- Seals a lamp lens into the front window of a drone controller's housing. The window is a U, open at the top, where the housing's other half closes it.
- Datum: the seam plane at the top of the U and the window's middle line.
- Window: 27.2 mm wide at the seam, 10.7 mm deep, corners 2.1 mm, sides leaning in 2.5°.
- Lens body inside it: 26 mm wide at the seam, 10.1 mm deep, corners 1.5 mm, same lean.
- Front to back there are about 2.3 mm between a step on the lens and its side ears.
- A separate seam gasket crosses both upper ends at the seam plane.
- Hosed daily with water and pesticide, IPX6, air to 45 °C.
- 20,000 a year.

The gap between lens and window is 0.6 mm all round, so the seal is a U of the same shape, 0.8 mm thick. The 0.2 mm of squeeze is a quarter of its thickness: enough to follow a cast wall, and soft enough to push the lens in by hand.

Silicone keeps its spring in heat and outdoors. The piece is pressed flat in a two-plate mould with the parting at one end face, which keeps flash off the sealing faces.

It is 1.5 mm long from front to back. Silicone changes its shape but not its volume: squeezed from 0.8 to 0.6 mm, it grows to 1.5 × 0.8 / 0.6 = 2.0 mm, and between the lens's step and ears there are 2.3 mm, so it has 0.3 mm to spare. A seal 2 mm long would grow to 2.7 mm, 0.4 mm more than there is. The front face starts 0.25 mm behind the step, which leaves room for the half of the growth that goes forward. Both legs end flush with the seam plane, where the seam gasket presses on them and closes the ring. The sides keep the window's 2.5° lean, so the squeeze is even from top to bottom.

The model, in build123d:

```python
"""Lens gasket, drawn upside down: Z runs from the seam plane into the depth of the window.
X runs from front to back, with the lens's step at LENS_CHIN_X."""

import math
from build123d import *

CORE_DRAFT = 2.5
LAMP_FLOOR_H = 10.7
LENS_SQUEEZE = 0.2
LENS_HALF = 13
LENS_H = 10.1
LENS_SEAL = 0.6
LENS_CORNER = 1.5
LENS_CHIN_X = -41
LENS_SEAL_W = 1.5  # squeezed, it spreads to 2.0 between the lens's step and ears


def lean(height, angle):
    return height * math.tan(math.radians(angle))


def notch_section(half, deep, corner):
    """A U that is open toward the seam, across the housing."""
    with BuildSketch() as section:
        Polygon((-half, 0), (half, 0), (half - lean(deep, CORE_DRAFT), deep), (lean(deep, CORE_DRAFT) - half, deep), align=None)
        fillet(section.vertices().group_by(Axis.Y)[-1], corner)
    return section.sketch


with BuildPart() as part:
    with BuildSketch(Plane.YZ.offset(LENS_CHIN_X + 0.25)):
        add(notch_section(LENS_HALF + LENS_SEAL, LAMP_FLOOR_H, LENS_CORNER + LENS_SEAL))
        add(notch_section(LENS_HALF - LENS_SQUEEZE, LENS_H - LENS_SQUEEZE, LENS_CORNER), mode=Mode.SUBTRACT)
    extrude(amount=LENS_SEAL_W)

result = part.part
```
